These are the left and right walls of a small open box that houses a sprung throwing lever. Two a year. Datum: middle of the wall's lower edge, y to the rear, in mm.

- Front wall: 4 thick, outer face at y −47.5, notches at heights 7–18, 30–41 and 53–64.
- Rear wall: 4 thick, 41 high, outer face at y 47.5, notches at 7–18 and 30–41.
- Floor: 4 thick, tongues at y −30 to −15 and 15 to 30.
- A 5 mm rod turns at (2.5, 17).
- A fixed 8 mm tube crosses at (34.5, 17.9). Rubber bands outside the box load it with 13 N at the wall, and the thrown lever strikes a rubber sleeve on it.
- A fixed 3 mm pin sits at (−15.5, 56.5).
- On the left wall only, an M4 pivot screw sits at (−35.5, 55).

The space above is free.

The wall is mainly a plate that holds four axes in the right places, so one laser-cut outline with all its holes suits it. I use 4 mm MDF, 95 × 68 mm. The top edge leaves 10 mm of board over the highest hole.

Tongues enter the front and rear walls, and two notches at the foot take the floor's tongues. The joints place the wall for gluing.

Each hole has its own fit:

- 5.3 mm for the rod, so that it turns freely;
- 8.1 mm for the tube and 3.1 mm for the pin, which are glued;
- 4.3 mm for the M4 pivot screw, close enough to keep the catch in line.

The bands press the tube on its hole with 13 / (8 × 4) = 0.4 MPa; the lever's blow is still to be tested. Both walls get the same holes, though the M4 one stays empty on the right. That keeps it to one drawing.

The part in OpenSCAD (millimetres):

```openscad
// Box side, drawn flat from the middle of its lower edge: x runs to the rear (the brief's y) and y runs up.

$fn = 96;
eps = 0.01;

MDF = 4;
PLAY = 0.2;  // of a finger in its notch
GLUE_GAP = 0.1;  // of a round seat that is glued
BASE_T = 10;
BRACKET_HOLE_AT = 17;
SHAFT_D = 8;
BOX_FRONT = 142;
BOX_D = 95;
BOX_Y = BOX_FRONT + BOX_D / 2;
BOX_SIDE_H = 68;
BOX_FINGERS = [[7, 18], [30, 41], [53, 64]];
BOX_BACK_H = BOX_FINGERS[1][1];  // height of the rear wall
FLOOR_TONGUES = [[-30, -15], [15, 30]];
LEVER_Y = 192;
LEVER_Z = BASE_T + BRACKET_HOLE_AT;
LEVER_W = 26;
LEVER_SWING = 45;
ROD_D = 5;
ROD_PLAY = 0.3;
CATCH_PEG_AT = 38;
STOP_D = SHAFT_D;
STOP_BACK = 32;
BUFFER_D = 18;
STOP_UP = STOP_BACK * tan(90 - LEVER_SWING) - (LEVER_W + BUFFER_D) / 2 / sin(LEVER_SWING);
CATCH_Y = 154;
CATCH_Z = LEVER_Z + CATCH_PEG_AT;
REST_PIN_D = 3;
REST_PIN_AT = [20, 1.5];
BAND_FOOT = [LEVER_Y + STOP_BACK, LEVER_Z + STOP_UP];
REST_PIN = [CATCH_Y + REST_PIN_AT[0], CATCH_Z + REST_PIN_AT[1]];
CATCH_HOLE_D = 4.3;

// What is left of start..end between the spans.
function gaps(spans, start, end) =
    let (ends = [start, for (span = spans) each span, end])
    [for (i = [0 : 2 : len(ends) - 2])
        if (ends[i + 1] - ends[i] > PLAY) [ends[i], ends[i + 1]]];

// Notches or slots in a row along x.
module notches_across(spans, y0, y1) {
    for (s = spans)
        translate([(s[0] + s[1]) / 2, (y0 + y1) / 2])
            square([s[1] - s[0] + PLAY, abs(y1 - y0)], center = true);
}

// Notches or slots in a row along y.
module notches_up(spans, x0, x1) {
    for (s = spans)
        translate([(x0 + x1) / 2, (s[0] + s[1]) / 2])
            square([abs(x1 - x0), s[1] - s[0] + PLAY], center = true);
}

BOX_SIDE_HOLES = [  // lever rod, stop rod, catch screw and rest pin
    [LEVER_Y - BOX_Y, LEVER_Z - BASE_T, ROD_D + ROD_PLAY],
    [BAND_FOOT[0] - BOX_Y, BAND_FOOT[1] - BASE_T, STOP_D + GLUE_GAP],
    [CATCH_Y - BOX_Y, CATCH_Z - BASE_T, CATCH_HOLE_D],
    [REST_PIN[0] - BOX_Y, REST_PIN[1] - BASE_T, REST_PIN_D + GLUE_GAP],
];

module wall() {
    linear_extrude(height = MDF)
        difference() {
            translate([-BOX_D / 2, 0])
                square([BOX_D, BOX_SIDE_H]);
            for (e = [[-1, BOX_SIDE_H], [1, BOX_BACK_H]])
                notches_up(
                    gaps([for (f = BOX_FINGERS) if (f[0] < e[1]) f], 0, e[1]),
                    e[0] * (BOX_D / 2 + eps),
                    e[0] * (BOX_D / 2 - MDF)
                );
            notches_across(FLOOR_TONGUES, -eps, MDF);
            for (h = BOX_SIDE_HOLES)
                translate([h[0], h[1]])
                    circle(d = h[2]);
        }
}

wall();
```
